On top of the robot's elbow sits a bought pan and tilt unit with the main camera. Design its seat, 30 a year.

The seat is welded on the straight top edges of two steel lugs. These are 10 mm thick, 29.8 mm apart inside, and run fore and aft under the whole seat except its last few millimetres at the rear. The unit's base is 90 mm square, with four M5 screws on a 76 mm square, put in from above. They reach 5 mm below the base.

Its cable is 8 mm thick and comes up through the middle, between the lugs. It already has an 18 mm plug on it when it is threaded through.

Unit and camera head weigh about 4 kg, with their centre some 130 mm up. Allow for jolts of 3 g on stairs.

A plain plate is enough. It is S355, to weld to the steel lugs, cut by laser, 94 mm square with 8 mm corners, so it shows 2 mm round the unit's base.

The screws stand outside the lugs, so they overhang by about 13 mm. A 3 g jolt on 4 kg is 118 N, and at 130 mm up that tilts the base with 15 N m, or 200 N on a pair of screws. On the overhang this gives 200 x 13 / 392 mm3 = 7 MPa. Strength therefore does not set the thickness; the threads do. Five millimetres gives M5 six turns, as deep as the screws reach, so the holes are tapped right through and no nuts are needed underneath.

The middle hole is 22 mm, which lets the 18 mm plug pass and still falls inside the 29.8 mm between the lugs.

The model, in build123d:

```python
"""Pedestal."""

from build123d import *

UP = (0, 1, 0)
SIDES = (1, -1)  # right, left
PEDESTAL = 94
PEDESTAL_T = 5
PAN_SCREWS = 38


def drill(points, way, d, depth, mouth=0):
    """Holes from points along way; mouth is the diameter of a 90 degree countersink or lead-in."""
    with Locations(*[Plane(origin=p, z_dir=way) for p in points]):
        Cylinder(d / 2, depth, align=(Align.CENTER, Align.CENTER, Align.MIN), mode=Mode.SUBTRACT)
        if mouth:
            Cone(mouth / 2, d / 2, (mouth - d) / 2, align=(Align.CENTER, Align.CENTER, Align.MIN), mode=Mode.SUBTRACT)


def corners(a, b):
    return [(i * a, j * b) for i in SIDES for j in SIDES]


with BuildPart() as plate:
    with BuildSketch(Plane.XZ):
        RectangleRounded(PEDESTAL, PEDESTAL, 8)
    extrude(amount=-PEDESTAL_T)
    drill([(a, 0, b) for a, b in corners(PAN_SCREWS, PAN_SCREWS)], UP, 5, PEDESTAL_T)
    drill([(0, 0, 0)], UP, 22, PEDESTAL_T)  # the pan unit's cable and its plug pass

result = plate.part
```
